A drinks machine has a wet bay in front and a belt drive behind. I need the low wall between them, which also steadies the glass track. 100 a year.

x is from the middle, y rearward from the front panel's face, z up from the counter. The floor is at z = 4.5, with M4 screws coming up at x = ±100, ±320, ±525, y = 24.5. Five track ties bolt to the wall's front face at y = 13, M4, z = 42, x = 0, ±280, ±560. A hand on the track can bring about 80 N to one tie, 75 mm in front of the wall. The track's ends are screwed to the end plates.

A carriage arm passes over at z = 87. End plates stand at x = ±592; floor flanges reach in to ±590.5 up to z = 21. Drive brackets stand on the floor beyond x = ±545, from y = 18 back. Above z = 10, keep in front of y = 17. Syrup and water run down the front, and drip from the front panel's lower flange, which ends at y = 10. A drip tray stands in the bay, its rear rim at y = 12 and z = 22. A rubber drip lip, glued along the wall's front at z = 27 to 33, leads the liquid over that rim.

The wall must be long, thin and wet on one side, so it is 1.5 mm galvanised sheet, laser-cut, bent once and powder coated.

The upright stands at y = 13 to 14.5 and ends at z = 85, 2 mm under the arm. A 20 mm foot turns rearward, onto the dry side, and takes six clinch nuts for the screws from below. Five more nuts take the ties.

The ends are stepped. The foot stops at x = ±540 to clear the drive brackets, the lower wall at ±586 to clear the floor flanges, and from z = 23 up it reaches ±591.5, which closes the bay to 0.5 mm at each end plate. Below z = 23 the ends stay open by up to 6 mm, and from the foot's end out to x = ±586 a gap 4.5 mm high runs under the wall, so the wall must not run without its drip lip and the tray, which keep liquid off the floor.

The tie load is 80 × 75 = 6 N m. Spread over some 150 mm of sheet that is 6,000 / (150 × 1.5² / 6), about 107 MPa. The spread is my estimate, so a load test must confirm it. The ties at x = ±560 stand past the foot's end and have no such width. There the track's own end screws, 32 mm away and far stiffer than a tie of 2 mm sheet, take nearly all the load.

The model, in CadQuery:

```python
"""Splash wall. Closes the body below the slot of the carriage arm, and carries the rail ties."""

import cadquery as cq

SIDES = (-1, 1)
CLINCH = {3: (4.2, 6.3, 1.5), 4: (5.4, 7.9, 2), 5: (6.4, 8.7, 2)}  # hole, body, height
INNER = 592
SHEET = 1.5
FOOT_H = 3
FLOOR = FOOT_H + SHEET
SHORT_FLANGE = 10
SLOT_Z = (85, 94)  # between splash wall and front panel
WALL_FOOT = 20
WALL_FOOT_HALF = 540
WALL_Y = SHORT_FLANGE + 3  # behind the panel's lower flange, whose drips fall before it
WALL_FEET = [(s * x, WALL_Y + 11.5) for s in SIDES for x in (100, 320, 525)]
TRAY_HALF = 586
TRAY_TOP = 22
TIE_XS = (-560, -280, 0, 280, 560)
TIE_SCREW_Z = 42


def panel(half, bottom):
    """The upright sheet from bottom to the slot, half wide to each side."""
    return cq.Workplane(origin=(0, WALL_Y, bottom)).box(
        2 * half, SHEET, SLOT_Z[0] - bottom, centered=(True, False, False)
    )


# the wall and its foot, a square bend of inside radius SHEET
wall = (
    cq.Workplane("YZ")
    .moveTo(WALL_Y + WALL_FOOT, FLOOR)
    .lineTo(WALL_Y + 2 * SHEET, FLOOR)
    .tangentArcPoint((-2 * SHEET, 2 * SHEET))
    .lineTo(WALL_Y, SLOT_Z[0])
    .lineTo(WALL_Y + SHEET, SLOT_Z[0])
    .lineTo(WALL_Y + SHEET, FLOOR + 2 * SHEET)
    .tangentArcPoint((SHEET, -SHEET))
    .lineTo(WALL_Y + WALL_FOOT, FLOOR + SHEET)
    .close()
    .extrude(WALL_FOOT_HALF, both=True)
    .union(panel(TRAY_HALF, FLOOR + 3 * SHEET))
    .union(panel(INNER - 0.5, TRAY_TOP + 1))
)

foot_holes = (
    cq.Workplane("XY", origin=(0, 0, FLOOR))
    .pushPoints(WALL_FEET)
    .circle(CLINCH[4][0] / 2)
    .extrude(SHEET)
)
tie_holes = (
    cq.Workplane("XZ", origin=(0, WALL_Y, 0))
    .pushPoints([(x, TIE_SCREW_Z) for x in TIE_XS])
    .circle(CLINCH[4][0] / 2)
    .extrude(-SHEET)
)

result = wall.cut(foot_holes).cut(tie_holes)
```
